Housing for the ball bearing beside a crawler robot's drive wheel. Distances run outward from the hull wall's outer face.

- Wall: 3 mm thick, with a 21.3 mm hole and clearance slots for the gearbox's four screws.
- Gearbox, against the wall's inner face: centring boss 18 mm in diameter and 2.5 high, reaching into the hole; four M3 threads on a 26 mm circle, at 45° to the vertical. M3 button heads are 5.7 mm across.
- Bearing: 32 mm outside, 4 wide, from 9 to 13 mm. It must run true to the gearbox shaft.
- Debris plate from 10 to 13 mm, with a 40 mm round opening. The wheel starts at 14 mm.
- The wheel hub's set screw is 7 mm out. Its 1.5 mm key comes from below, 7.5° off vertical.
- Radial load at the bearing: 110 N at motor stall, 430 N for an instant on landing.
- Mud and splashes.
- 300 a year.

The bearing must be true to the gearbox, so the cup centres on the gearbox's boss and not on the wall's loose hole. I turn it from 6061 bar and bore the 18 mm pilot and the 32 mm seat in one chucking, which keeps them coaxial.

The spigot is 21 mm across and 2.8 long. Between the chamfers it grips 1.5 mm of the boss, and it stops 0.2 short of the gearbox, so the screws clamp the cup firmly on the wall. They pass a 2 mm floor, and their heads just fit inside the 32 mm bore.

The outside is 36 mm, which leaves 2 mm of metal round the bearing and 2 mm of air to the debris plate. At 13 mm long, the cup ends flush with the bearing.

One 3.5 mm hole underneath passes the key and drains water. It ends 0.25 mm short of the bearing.

The part in CadQuery (millimetres):

```python
"""Bearing cup. Stands on the wall under the motor's screws, centred on the gearbox's boss, and holds the hub's bearing 6 mm from the wheel's middle."""

import math
import cadquery as cq

PITCH, LINKS, TEETH = 24, 29, 12
TRACK_X = 95
PITCH_R = TEETH * PITCH / (2 * math.pi)
WHEELBASE = (LINKS - TEETH) * PITCH / 2
AXLE_Y = WHEELBASE / 2
TOOTH_LEAD = math.degrees(AXLE_Y % PITCH / PITCH_R)  # a wheel tooth, and the hub's set screw in line with it, stand this far off the vertical
DRIVE_TURN = 270 + TOOTH_LEAD
WHEEL_T = 6
WHEEL_IN = TRACK_X - WHEEL_T / 2
SET_SCREW_AT = 7
LEAD_IN = 0.4
HUB_SHOULDER_T = 1
BEARING_D = 32
CUP_D, CUP_FLOOR, CUP_SPIGOT, CUP_SPIGOT_L, KEY_HOLE = 36, 2, 21, 2.8, 3.5
CLEAR = {2: 2.2, 3: 3.4, 4: 4.5, 5: 5.5, 6: 6.6}
HULL_W = 156
WALL_OUT = HULL_W / 2
MOTOR_BOSS = 18
MOTOR_PCD = 26

CUP_L = WHEEL_IN - HUB_SHOULDER_T - WALL_OUT

# underneath: the key reaches the set screw through it, and water drains
key_way = (
    cq.Workplane("YZ", origin=(CUP_D / 4, 0, WHEEL_IN - SET_SCREW_AT - WALL_OUT))
    .circle(KEY_HOLE / 2)
    .extrude(CUP_D / 2)
    .rotate((0, 0, 0), (0, 0, 1), DRIVE_TURN)
)

cup = (
    cq.Workplane("XY")
    .circle(CUP_D / 2)
    .extrude(CUP_L)
    .faces("<Z")
    .workplane()
    .circle(CUP_SPIGOT / 2)
    .extrude(CUP_SPIGOT_L)
    .faces(">Z")
    .workplane()
    .cboreHole(MOTOR_BOSS, BEARING_D, CUP_L - CUP_FLOOR)  # both H7; the outer ring floats, since the shaft locates the hub
    .faces("<Z or >Z")
    .edges()
    .chamfer(LEAD_IN)
    .faces(">Z")
    .workplane(origin=(0, 0, 0))
    .polarArray(MOTOR_PCD / 2, 45, 360, 4)
    .hole(CLEAR[3])
    .cut(key_way)
)

result = cup
```
